This piece bolts a servo motor to its machine and carries the front bearing. Stations count back from the flange's face.

- Machine side: flange 100 mm square; spigot 95 j6, 3 mm high; four 10 mm holes on a 115 mm circle. No screw may stand proud of the face.
- Housing: joint at 20, bore 94 H7 and 6.5 deep, M5 threads at (±45, ±29) and (±29, ±45). IP64.
- Ball bearing 20 x 47 x 14 from 8.5 to 22.5, fixed both ways. It carries 754 N across and 115 N rearward, and runs warm. Its inner ring is 28.6 mm across and turns.
- A shaft circlip, 27 mm over its lugs, is fitted from the front at 7.25.
- Space for an optional shaft seal 20 x 35 x 5.
- The winding starts at 30 near radius 26, and at 26.5 from radius 40 to 43.5; three pins at radius 42 reach forward to 23.

Yearly need: 8,000.

Ribs, pockets and a flange at this volume suit a die casting in A380, with the fits turned afterwards.

The bearing sits between a shoulder at 8.5 and a circlip in a 49.5 mm groove. The shoulder is relieved inside 41 mm, so it touches only the outer ring. Warm aluminium lets go of a steel ring, so an O-ring groove in the seat keeps it from creeping.

A 30 mm throat passes the shaft's circlip with 1 mm to spare while it is spread over the shaft. Before it lies a 35 mm pocket, 5.5 mm deep, for the narrow seal.

Eight pockets 6 mm deep sink the 5 mm screw heads below the face. Draft narrows them from 10 mm at the face to 9.37 mm at the floor, and a knurled M5 head may measure 8.72 mm, which leaves over 0.3 mm a side, more than the screw's 0.15 mm of play in its hole. Pockets 9.4 mm wide at the face would be 8.77 mm at the floor and leave under 0.03 mm a side, so a head could jam before it seats. A 3 mm web with eight ribs joins hub and rim, which keeps the casting light and its walls even. The register has a groove that squeezes a 1.5 mm O-ring to 1.15 mm.

CAD program (CadQuery, mm):

```python
"""Front shield."""

import math
import cadquery as cq

SQUARE = 100
LAND = 65.5  # width of each flat side
RELIEF_ROOT, RELIEF_R = 50, 20  # corner reliefs for the mounting bolts: depth from the axis, and radius
EDGE_R = 1.4
HOUSING_AT = 20
TIE_X, TIE_Y = 45, 29  # screws into the housing, at 3 N m; they only clamp, and the register takes the side load
TIE_HOLE = 5.3
STOCK = 0.5  # cast on where a face is machined
DRAFT, CORE_DRAFT = 1.5, 3
LEAD_IN = 0.5
FLANGE_T, FLANGE_R, FLANGE_DRAFT = 10, 9, 2
BOLT_CIRCLE, BOLT_HOLE = 115, 10
SPIGOT_D, SPIGOT_H, ROOT_R = 95, 3, 0.4
DISH_D, DISH_FLOOR, DISH_R = 81, 1, 1.5
SEAL_SEAT_D, SEAL_SEAT_END = 35, 6.5  # for the optional narrow shaft seal 20 x 35 x 5, which lies 0.5 under the dish's floor; one 7 wide doesn't fit
THROAT_D = 30
POCKET_W, POCKET_DEPTH, POCKET_FLARE = 10, 6, 1.5  # width at the face; draft leaves 9.37 at the floor, for knurled heads of up to 8.72
WEB_END, RIBS, RIB_T = 4, 8, 2.5
CORING_WALL, CORING_END = 1.8, 7.5  # pockets that keep the castings' corners thin
FRONT_HUB_D, FRONT_HUB_END = 55, 28
RING_RELIEF_D, RING_RELIEF = 41, 0.5  # the shoulder bears on the outer ring only
REGISTER_D, REGISTER_PLAY, REGISTER_L, REGISTER_BORE = 94, 0.01, 6, 88.5  # 94 H7/h6: they centre the rotor in the stator
SEAL_DEPTH = 1.15
SEAL_W = 2.1
SEAL_FROM = 2
FRONT_BEARING, FRONT_BEARING_AT = (20, 28.6, 47, 14), 8.5  # 6204-2RSL: bore, inner ring, outside, width
FRONT_BEARING_END = FRONT_BEARING_AT + FRONT_BEARING[3]
BORE_CLIP_T, BORE_CLIP_GROOVE, BORE_CLIP_SLOT = 1.75, 49.5, 1.85  # DIN 472 47 x 1.75
CLIP_PLAY = 0.05  # of each circlip to the bearing; a wave washer at the motor's rear bearing holds the rotor forward, against the shoulders
CREEP_DEPTH = 1.3  # a greased O-ring in the warm aluminium seat, squeezed by 13%, keeps the outer ring from creeping
FRONT_CREEP_AT = FRONT_BEARING_AT + 3


def tan(degrees):
    return math.tan(math.radians(degrees))


SIGNS = [(1, 1), (-1, 1), (-1, -1), (1, -1)]
SIDE_TIES = [(i * TIE_X, j * TIE_Y) for i, j in SIGNS]
TOP_TIES = [(i * TIE_Y, j * TIE_X) for i, j in SIGNS]


def rounded(wire, radius):
    """The outline with all its corners rounded."""
    face = cq.Face.makeFromWires(wire)
    return face.fillet2D(radius, face.Vertices()).outerWire()


def turned(corners):
    """Corners (radius, z) revolved about the axis."""
    return cq.Workplane("XZ").polyline(corners).close().revolve(360, (0, 0), (0, 1))


def drafted(outline, start, end, angle):
    """The outline drawn from z = start to z = end, narrowing by the draft angle."""
    return cq.Workplane("XY").add(outline.translate(cq.Vector(0, 0, start))).toPending().extrude(end - start, taper=angle)


def body_outline():
    """Four flats and four corner reliefs."""
    half, land, centre = SQUARE / 2, LAND / 2, (RELIEF_ROOT + RELIEF_R) / math.sqrt(2)
    kink, root = centre - math.sqrt(RELIEF_R ** 2 - (centre - land) ** 2), RELIEF_ROOT / math.sqrt(2)
    outline = (
        cq.Workplane("XY")
        .moveTo(half, -land).lineTo(half, land).lineTo(kink, land)
        .threePointArc((root, root), (land, kink))
        .lineTo(land, half).lineTo(-land, half).lineTo(-land, kink)
        .threePointArc((-root, root), (-kink, land))
        .lineTo(-half, land).lineTo(-half, -land).lineTo(-kink, -land)
        .threePointArc((-root, -root), (-land, -kink))
        .lineTo(-land, -half).lineTo(land, -half).lineTo(land, -kink)
        .threePointArc((root, -root), (kink, -land))
        .close()
    )
    return rounded(outline.val(), EDGE_R)


def core_section(diameter, start, end, angle=CORE_DRAFT):
    """A round core that enters at start with that diameter."""
    return [(0, start), (diameter / 2, start), (diameter / 2 - abs(end - start) * tan(angle), end), (0, end)]


def screw_pocket_outline(y):
    """A U round a front screw, open to the flange's edge with rounded lips."""
    r, edge, lip = POCKET_W / 2 + STOCK * tan(CORE_DRAFT), SQUARE / 2, POCKET_W / 2 + 2 * POCKET_FLARE
    return (
        cq.Workplane("XY")
        .moveTo(TIE_X, y - r)
        .lineTo(edge - POCKET_FLARE, y - r)
        .tangentArcPoint((POCKET_FLARE, -POCKET_FLARE))
        .lineTo(edge, y - lip).lineTo(edge + 5, y - lip).lineTo(edge + 5, y + lip).lineTo(edge, y + lip)
        .lineTo(edge, y + r + POCKET_FLARE)
        .tangentArcPoint((-POCKET_FLARE, -POCKET_FLARE))
        .lineTo(TIE_X, y + r)
        .threePointArc((TIE_X - r, y), (TIE_X, y - r))
        .close()
        .val()
    )


def rib_bay_outline():
    """One bay between two ribs behind the front shield's web."""
    outer, inner = REGISTER_BORE / 2 - REGISTER_L * tan(CORE_DRAFT), FRONT_HUB_D / 2 + 0.3
    (x0, y0), (x1, y1) = [
        (r * math.cos(a), r * math.sin(a))
        for r, a in [(r, math.pi / RIBS - math.asin(RIB_T / 2 / r)) for r in (inner, outer)]
    ]
    bay = (
        cq.Workplane("XY")
        .moveTo(x0, -y0)
        .lineTo(x1, -y1)
        .threePointArc((outer, 0), (x1, y1))
        .lineTo(x0, y0)
        .threePointArc((inner, 0), (x0, -y0))
        .close()
    )
    return rounded(bay.val(), 3)


def coring_outline():
    """A pocket in the joint face, between the register, a flat and a screw."""
    r, corner = REGISTER_D / 2 + 1.2, 1.7
    # centres of the rounded corners: (x, low), (x, y) and (left, y)
    x, y = SQUARE / 2 - CORING_WALL - corner, TIE_Y - TIE_HOLE / 2 - CORING_WALL - corner
    low, left = math.sqrt((r + corner) ** 2 - x ** 2), math.sqrt((r + corner) ** 2 - y ** 2)
    k = r / (r + corner)
    middle = (math.atan2(low, x) + math.atan2(y, left)) / 2
    return (
        cq.Workplane("XY")
        .moveTo(x + corner, low)
        .lineTo(x + corner, y)
        .tangentArcPoint((-corner, corner))
        .lineTo(left, y + corner)
        .threePointArc((left - corner, y), (k * left, k * y))
        .threePointArc((r * math.cos(middle), r * math.sin(middle)), (k * x, k * low))
        .threePointArc((x, low - corner), (x + corner, low))
        .close()
        .val()
    )


def front_shield_casting():
    back, nose = HOUSING_AT + STOCK, -SPIGOT_H - STOCK
    flange = rounded(cq.Workplane("XY").rect(SQUARE, SQUARE).val(), FLANGE_R)
    lean = REGISTER_L * tan(CORE_DRAFT)
    ring = [(REGISTER_BORE / 2 - lean, back), ((REGISTER_D + STOCK) / 2 + lean, back),
            ((REGISTER_D + STOCK) / 2, back + REGISTER_L), (REGISTER_BORE / 2, back + REGISTER_L)]
    casting = (
        drafted(flange, FLANGE_T, -STOCK, FLANGE_DRAFT)
        .union(drafted(body_outline(), FLANGE_T, back, DRAFT))
        .union(turned(core_section(SPIGOT_D + 2.6 * STOCK, -STOCK, nose)))
        .union(turned(ring))
        .union(turned(core_section(FRONT_HUB_D + 0.6, back, FRONT_HUB_END + STOCK)))
    )

    rim = DISH_D / 2
    dish = turned([(0, nose), (rim + STOCK * tan(8), nose), (rim - (SPIGOT_H + DISH_FLOOR) * tan(8), DISH_FLOOR), (0, DISH_FLOOR)])
    casting = casting.cut(dish.faces(">Z").edges().fillet(DISH_R))

    bay = drafted(rib_bay_outline(), back, WEB_END, DRAFT).faces("<Z").edges().fillet(0.8)
    for i in range(RIBS):
        casting = casting.cut(bay.rotate((0, 0, 0), (0, 0, 1), i * 360 / RIBS))

    coring = drafted(coring_outline(), back, CORING_END, 2).faces("<Z").edges().fillet(0.6)
    pockets = [drafted(screw_pocket_outline(side * TIE_Y), -STOCK, POCKET_DEPTH, CORE_DRAFT) for side in (-1, 1)]
    for i in range(4):
        for pocket in (*pockets, coring, coring.mirror("XZ")):
            casting = casting.cut(pocket.rotate((0, 0, 0), (0, 0, 1), i * 90))
    return casting


BORE_CLIP_AT = FRONT_BEARING_END + CLIP_PLAY
r, seat, groove_end = SPIGOT_D / 2, FRONT_BEARING[2] / 2, BORE_CLIP_AT + BORE_CLIP_T

# face and spigot
facing = (
    turned([(DISH_D / 2 - 1, -SPIGOT_H), (r - LEAD_IN, -SPIGOT_H), (r, LEAD_IN - SPIGOT_H), (r, 0), (SQUARE, 0),
            (SQUARE, -SPIGOT_H - 2), (DISH_D / 2 - 1, -SPIGOT_H - 2)])
    .faces(">Z").edges(cq.selectors.RadiusNthSelector(0)).fillet(ROOT_R)
)

# what is turned off round the register
register_r, seal_floor = (REGISTER_D - REGISTER_PLAY) / 2, REGISTER_D / 2 - SEAL_DEPTH
register = turned([
    (SQUARE, HOUSING_AT),
    (register_r, HOUSING_AT),
    (register_r, HOUSING_AT + SEAL_FROM),
    (seal_floor, HOUSING_AT + SEAL_FROM),
    (seal_floor, HOUSING_AT + SEAL_FROM + SEAL_W),
    (register_r, HOUSING_AT + SEAL_FROM + SEAL_W),
    (register_r, HOUSING_AT + REGISTER_L - LEAD_IN),
    (register_r - LEAD_IN, HOUSING_AT + REGISTER_L),
    (REGISTER_BORE / 2 - 1, HOUSING_AT + REGISTER_L),
    (REGISTER_BORE / 2 - 1, HOUSING_AT + REGISTER_L + 2),
    (SQUARE, HOUSING_AT + REGISTER_L + 2),
])

# seal seat, throat, bearing seat and circlip groove
bore = turned([
    (0, DISH_FLOOR), (SEAL_SEAT_D / 2 + 0.3, DISH_FLOOR), (SEAL_SEAT_D / 2, DISH_FLOOR + 0.3), (SEAL_SEAT_D / 2, SEAL_SEAT_END),
    (THROAT_D / 2, SEAL_SEAT_END),
    (THROAT_D / 2, FRONT_BEARING_AT - RING_RELIEF), (RING_RELIEF_D / 2, FRONT_BEARING_AT - RING_RELIEF),
    (RING_RELIEF_D / 2, FRONT_BEARING_AT), (seat, FRONT_BEARING_AT),
    (seat, groove_end - BORE_CLIP_SLOT), (BORE_CLIP_GROOVE / 2, groove_end - BORE_CLIP_SLOT), (BORE_CLIP_GROOVE / 2, groove_end),
    (seat, groove_end),
    (seat, FRONT_HUB_END - LEAD_IN), (seat + LEAD_IN, FRONT_HUB_END), (FRONT_HUB_D, FRONT_HUB_END), (FRONT_HUB_D, FRONT_HUB_END + 2),
    (0, FRONT_HUB_END + 2),
])

# the O-ring's groove in the bearing's seat
creep_groove = (
    cq.Workplane("XY", origin=(0, 0, FRONT_CREEP_AT - SEAL_W / 2))
    .circle(seat + CREEP_DEPTH)
    .extrude(SEAL_W)
)

bolt_holes = cq.Workplane("XY").polarArray(BOLT_CIRCLE / 2, 45, 360, 4).circle(BOLT_HOLE / 2).extrude(FLANGE_T)
tie_holes = cq.Workplane("XY").pushPoints(SIDE_TIES + TOP_TIES).circle(TIE_HOLE / 2).extrude(HOUSING_AT)

result = (
    front_shield_casting()
    .cut(facing)
    .cut(register)
    .cut(bore)
    .cut(creep_groove)
    .cut(bolt_holes)
    .cut(tie_holes)
)
```
